- Carries the pin of a robot knee's second bearing, on the far side of the knee drive. 1,000 a year.
- Datum: the knee's centre, x along its axis, y rearward, z up.
- The drive, 110 mm in diameter, ends at x −28. Its 2.8 mm cables leave there at y ±17, z 0.
- The shank's flat side lies at x −24, below z −56. Its two M6 threads are at (y, z) = (−17, −80) and (−4, −65), its 6 mm dowels at (−18, −64) and (−3, −81).
- The pin is 19.98 mm in diameter, with a 0.5 mm chamfer at each end, and points toward −x. It must stay put for life.
- The bearing's inner ring, 20 mm bore, begins at x −36. Round it, the thigh's cheek turns with its face also at x −36.
- Worst load on the bearing: 2.2 kN fore and aft, at x −40.5, when the bent leg is twisted with 150 N m.

Only 8 mm lie between the drive's back and the turning cheek, and the bridge has to reach up through them from the shank. So it is a flat arm 5 mm thick, milled from 7075-T6 in two set-ups. It clears the drive by 0.5 mm and the cheek by 2.5.

The load bends the arm fore and aft, 56 mm above its 28 mm wide root: 2,200 × 56 / (5 × 28² / 6) = 189 MPa. It also hangs 9.5 mm outside the arm's middle, and that twist adds 2,200 × 9.5 / (0.29 × 28 × 5²) = 103 MPa of shear. Together they stay well below the yield near 500. The arm's top is 26 mm wide, which passes between the two cables.

At the top a 25 mm boss stands out to x −36. It meets only the bearing's inner ring, and makes the pin's bore 7.5 mm long. The bore is 19.93 mm, 0.05 under the pin, for a press fit, with a lead-in on the outer side. That and the chamfer of the pin, which ends flush with the arm's back, leave 6.5 mm of grip.

That press alone does not last. The worst load tips the pin with 2,200 × 8.25 = 18,150 N mm, which asks 18,150 / (π × 10² × 6.5) = 8.9 MPa of friction at the bore's sides. The press bears with about 35 MPa and gives 0.15 × 35 = 5 MPa, so the pin would creep. It is therefore also bonded in, with a retaining compound good for at least 15 MPa in shear on aluminium. Even if the pressing wipes half of that away, 5 + 7.5 = 12.5 MPa remain, above the 8.9. Pin and bore are degreased and both coated before pressing, and the surplus is wiped off the boss and the pin before it cures, so that the bearing still slides on.

The foot is 9.5 mm thick, so the countersunk M6 heads sink in. Two reamed dowel holes set the pin's place.

The model, in build123d:

```python
"""Knee bridge. It reaches up behind the knee drive, between its two plugs, and holds the pin of the second bearing."""

import math
from collections import namedtuple
from build123d import *

PRESS = 0.02
LEAD_IN = 0.5
CLEAR = {2: 2.4, 2.5: 2.9, 3: 3.4, 4: 4.5, 5: 5.5, 6: 6.6, 8: 9}
X = (1, 0, 0)
Y = (0, 1, 0)
CUT = Mode.SUBTRACT


def turned(profile):
    """Revolves a list of (diameter, z) about Z; a third number chamfers that corner."""
    with BuildPart() as part:
        with BuildSketch(Plane.XZ):
            Polygon(*[(d / 2, z) for d, z in chamfered(profile)], align=None)
        revolve(axis=Axis.Z)
    return part.part


def chamfered(profile):
    points = []
    for before, (d, z, *size), after in zip(profile[-1:] + profile, profile, profile[1:] + profile):
        for other in (before, after) if size else ():
            run = math.hypot((other[0] - d) / 2, other[1] - z)
            points.append((d + (other[0] - d) * size[0] / run, z + (other[1] - z) * size[0] / run))
        points += [] if size else [(d, z)]
    return points


def ring(bore, outside, z0, z1):
    return [(bore, z0), (outside, z0), (outside, z1), (bore, z1)]


def belt(circles):
    """The outline of a belt laid anticlockwise round circles (u, v, radius); it leaves a negative one outside, and a bare point is a sharp corner."""
    circles = [(Vector(u, v), (*r, 0)[0]) for u, v, *r in circles]
    if len(circles) == 1:
        return Face(Wire.make_circle(circles[0][1], Plane(circles[0][0])))
    runs = []
    for (a, r), (b, s) in zip(circles, circles[1:] + circles[:1]):
        way = (b - a).normalized().rotate(Axis.Z, math.degrees(math.asin((r - s) / (b - a).length)))
        out = Vector(way.Y, -way.X)
        runs.append((a + out * r, b + out * s, way))
    edges = []
    for (_, end, way), (start, stop, _) in zip(runs[-1:] + runs, runs):
        edges += [Edge.make_tangent_arc(end, way, start)] if (start - end).length > 1e-6 else []
        edges += [Edge.make_line(start, stop)] if (stop - start).length > 1e-6 else []
    return Face(Wire(edges))


def box(u0, v0, u1, v1, r=0):
    return [(u0 + r, v0 + r, r), (u1 - r, v0 + r, r), (u1 - r, v1 - r, r), (u0 + r, v1 - r, r)]


def prism(plane, circles, a, b):
    return Solid.extrude(plane.offset(a) * belt(circles), plane.z_dir * (b - a))


def along_x(circles, x0, x1):
    return prism(Plane.YZ, circles, x0, x1)


def facing(origin, way, x_dir=None):
    return Plane(origin, x_dir or (Y if Vector(way).X else X), way)


HOLES = []  # every hole that was last drawn, for the programs: kind, mouth, way in, size, depth
Bore = namedtuple("Bore", "kind at along d depth")


def bored(kind, face, spots, d, depth, profile):
    """Cuts one revolved hole at each spot of a face, down from it."""
    HOLES.extend(Bore(kind, face.from_local_coords(spot), -face.z_dir, d, depth) for spot in spots)
    tool = turned(profile)
    add([face.location * Pos(*spot) * tool for spot in spots], mode=CUT)


def reamed(face, spots, d, depth):
    bored("ream", face, spots, d, depth, ring(0, d, -depth, 0))


def led_in(face, d):
    """The chamfer at the mouth of a bore, on the side from which its part comes."""
    bored("lead-in", face, [(0, 0)], d, LEAD_IN, [(0, 0), (d + 2 * LEAD_IN, 0), (d - 0.2, -LEAD_IN - 0.1), (0, -LEAD_IN - 0.1)])


def beneath(face, depth):
    """The face that looks the other way, so far below."""
    return Plane(face.offset(-depth).origin, face.x_dir, -face.z_dir)


def countersunk(face, spots, screw, depth):
    """Clearance holes for ISO 10642 heads."""
    head, d = 2.24 * screw, CLEAR[screw]
    bored("countersink", face, spots, screw, depth, [(0, 0), (head, 0), (d, (d - head) / 2), (d, -depth), (0, -depth)])


Drive = namedtuple("Drive", "d length nose seat mount mounts mount_circle mount_screw dowel cross rows out outs out_circle pin pilot hub tube shaft "
                            "gear gear_length stator rotor motor_length bearing shield thread ratio motor_peak rated peak rpm port lead lead_circle")
DRIVE = {
    "A": Drive(110, 62, 80, 8, 5, 6, 93, 20, 5, (60, 76, 8), 1, 5, 6, 46, 8, 25, 7.5, (11, 12), 17, 84, 20, 102, 82, 20, (17, 26, 7), 104, 106, 54, 6.6, 100, 300, 140, 17, 2.5, 90),
    "B": Drive(94, 62, 71, 8, 5, 6, 84, 20, 5, (50, 66, 8), 2, 5, 6, 39, 6, 22, 13, (11, 12), 17, 72, 13, 85, 66, 19, (17, 26, 7), 88, 90, 45, 4, 55, 150, 120, 17, 2, 73.5),
    "C": Drive(72, 53, 55, 6, 4, 6, 64, 16, 4, (40, 51, 5), 2, 4, 6, 31, 4, 18, 8, (9, 10), 15, 55, 12, 64, 48, 17, (15, 24, 7), 66, 68, 40, 1.8, 26, 60, 150, 16, 1.6, 54),
    "D": Drive(58, 48, 44, 5, 3, 4, 51.5, 14, 3, (30, 41, 5), 2, 4, 3, 22, 3, 11, 7, (7, 8), 12, 44, 9, 50, 37, 15, (12, 21, 7), 52, 54, 52, 0.92, 13, 40, 150, 15, 1.3, 42),
    "E": Drive(44, 42, 33.5, 4, 2.5, 4, 39, 12, 2, (20, 31, 5), 2, 2.5, 3, 14, 2, 8, 9.5, (5, 6), 10, 33, 7, 38, 25, 11, (10, 15, 6), 39.5, 41, 64, 0.27, 5, 15, 180, 11, 1, 31.5),
}
GAP = 1
KNEE_FACE = facing((34, 0, 0), X)
KNEE_BEARING = (20, 37, 9)
CHEEK_OUT = 46
ANKLE_FACES = facing((25, -14, -130), X), facing((-25, -14, -206), (-1, 0, 0))


def outward(way, x, spots, z=0):
    """A face across X, so far to the left (1) or right (-1), and where (y, z) spots lie on it."""
    return facing((way * x, 0, z), (way, 0, 0)), [(u, way * v) for u, v in spots]


IDLER_FACE = facing((1 + KNEE_BEARING[2] - CHEEK_OUT, 0, 0), X)  # the knee's second bearing lies behind this, on a lip of 1
SHANK_HALF = ANKLE_FACES[0].origin.X - GAP
BRIDGE, BRIDGE_SCREWS, BRIDGE_DOWELS = (KNEE_FACE.origin.X - DRIVE["A"].length - 0.5, -33.5), [(-17, -80), (-4, -65)], [(-18, -64), (-3, -81)]  # its inner and outer face
SHANK_TOP = -DRIVE["A"].d / 2 - 1
KNEE_SLIDE, KNEE_PRESS = 0.02, 0.05  # on the diameter: the second bearing floats on its pin (f6), and the pin is pressed and bonded into the bridge
KNEE_PIN = KNEE_BEARING[0] - KNEE_SLIDE

(inner, outer), face = BRIDGE, beneath(IDLER_FACE, 0)
with BuildPart() as part:
    add(along_x([(0, 0, 13), (-24, SHANK_TOP), (-24, -88), (4, -88), (4, SHANK_TOP)], outer, inner))
    add(along_x(box(-24, -88, 4, SHANK_TOP), outer, -SHANK_HALF))
    add(along_x([(0, 0, 12.5)], face.origin.X, inner))
    reamed(face, [(0, 0)], KNEE_PIN - KNEE_PRESS, inner - face.origin.X)
    led_in(face, KNEE_PIN - KNEE_PRESS)
    countersunk(*outward(-1, -outer, BRIDGE_SCREWS), 6, -outer - SHANK_HALF)
    reamed(*outward(-1, -outer, BRIDGE_DOWELS), 6 + PRESS, -outer - SHANK_HALF)

result = part.part
```
